An orchard sprayer's fan blows its air outward between two upright plates, 97 mm apart. At the bottom a closed floor joins the plates; at the top nothing does yet. Design the spacer that ties them there. Two are used, 8 degrees either side of the top.

Radii are from the fan's axis. Both plates end at 383 mm. The front one is 4 mm thick and carries a cone whose rim reaches 236 mm. The rear one is 3 mm thick with an opening of 300 mm radius. Nozzles stand 30 degrees either side of the top, between the plates.

About 9 kg of duct and guard hangs from the rear plate. Over bumps that pulls the tops apart with some 50 N in all. The air leaves at roughly 20 m/s and carries spray. 600 a year.

The force is slight, so the vane should mainly stay out of the air's way. A flat plate set edge-on to the outward flow comes near that: at 3 mm thick, the pair would block only 6 mm of the outlet's arc if the air ran straight out. But the fan has no guide vanes, so its air also swirls. It takes 3.6 kW at 2400 r/min, which is 14 N m; on some 3.5 kg/s of air that leaves up to 11 m/s of swirl at the plates' edge, a slant of about 28 degrees. Each vane then stands some 54 mm wide in the flow. Its wake runs out aslant and widens to some 76 mm along the plates' edge, so the pair shades about 10% of the 1.5 m arc. The wake ends about 21 degrees from the top, short of the nozzles, so I accept it.

The plate is 97 mm wide, which makes it the gauge for the gap when the housing is welded. Along the radius it runs from 255 to 370 mm, 115 mm in all. It starts 19 mm outside the cone's rim and stops 13 mm inside the plates' edge. The rear plate holds it over the outer 70 mm, the front plate over its full length. At 50 N these welds are hardly loaded.

I use S235 because it joins two steel plates of similar thickness. The blank is a plain rectangle from the laser, without holes or bends, so it fits either place and either way round. It is painted with the housing.

The model, in build123d:

```python
"""Outlet vane, drawn flat and centred on the origin, not on the fan's axis: x runs along the fan's radius, y across the gap."""

from build123d import *

CUT = Mode.SUBTRACT
BACK_Y = -26
BACK_T = 4
RING_Y = -127
RING_T = 3
VANE_R = (255, 370)


def holes(points, d, plane=Plane.XY, depth=None):
    """Holes square to plane: right through, or so deep under it."""
    with BuildSketch(plane) as sketch:
        with Locations(*points):
            Circle(d / 2)
    extrude(sketch.sketch, -(depth or 2000), both=not depth, mode=CUT)


OUTLET_GAP = BACK_Y - BACK_T - RING_Y
w = VANE_R[1] - VANE_R[0]
h = OUTLET_GAP
t = RING_T
r = 0
bores = ()
d = 0

with BuildPart() as part:
    with BuildSketch():
        RectangleRounded(w, h, r) if r else Rectangle(w, h)
    extrude(amount=t)
    if bores:
        holes(bores, d)

result = part.part
```
